The front face of a freezer lid is 1.2 mm steel, too thin to hold screws. Something behind it must take the screws of the handle and of the latch's keeper.

Positions are x from the lid's left end and z from its underside.

- Handle: four M5 screws at x = 613 and 917, z = 19 and 38. Its feet reach up to z = 47.
- Keeper: two M3 screws at x = 1220.5 and 1237.5, z = 10.
- Load: 250 N upward on the handle bar, 48 mm in front of the skin. The same pull reaches the keeper if someone tugs at a locked lid.
- The flat of the front face lies between folds, from z = 3.2 to 44.9. The lid is 1527 mm long.
- The space behind is later filled with foam, so nothing there can be reached again.
- 400 a year.

The screws need threads that can't turn or drop off inside a foamed lid, so I weld a tapped steel plate to the back of the skin. It is S235, 6 mm thick, which gives an M5 screw more than seven threads.

The handle's pull makes 250 x 48 = 12 N m. The feet pivot on their top edge, and each lower screw is drawn out with about 200 N, which these threads carry easily.

One plate serves both fittings. It is 696 mm long, from 40 mm left of the handle's first screws to 40 mm right of the keeper's centre, and spreads their pull over nearly half of the lid's front. Its height of 41 mm, from z = 3.5 to 44.5, fills the flat between the folds, so the thin face can't bend above or below it.

The outline is laser cut, and the six holes are drilled and tapped.

CAD program (FreeCAD, mm):

```python
"""Lid stiffener."""

import FreeCAD as App
import Part
from FreeCAD import Vector

CHEST = 1530
BOTTOM = 25  # ground clearance over the sunk castors
RIM = BOTTOM + 800
BACKING = 6  # tapping plates
LID_Z = RIM + 18
NOSE_H = 50
HANDLE_L = 366
HANDLE_HOLE_IN, HANDLE_HOLE_Z = 31, (19, 38)
HANDLE_HOLES = [(CHEST / 2 + s * (HANDLE_L / 2 - HANDLE_HOLE_IN), z) for s in (-1, 1) for z in HANDLE_HOLE_Z]
LATCH_X = 1229
KEEPER_HOLES = [(-8.5, 28), (8.5, 28)]
KEEPER_TAPS = [(LATCH_X + x, z + RIM - LID_Z) for x, z in KEEPER_HOLES]


def rounds(spots, d, start, end):
    """Cylinders along Y, at spots in x, z."""
    return [Part.makeCylinder(d / 2, end - start, Vector(x, start, z), Vector(0, 1, 0)) for x, z in spots]


def block(x, y, z):
    return Part.makeBox(x[1] - x[0], y[1] - y[0], z[1] - z[0], Vector(x[0], y[0], z[0]))


STIFFENER_X, STIFFENER_Z = (HANDLE_HOLES[0][0] - 40, LATCH_X + 40), (3.5, NOSE_H - 5.5)

stiffener = block(STIFFENER_X, (0, BACKING), STIFFENER_Z)
stiffener = stiffener.cut(rounds(HANDLE_HOLES, 5, 0, BACKING))
stiffener = stiffener.cut(rounds(KEEPER_TAPS, 3, 0, BACKING))

result = stiffener
Part.show(result)
```
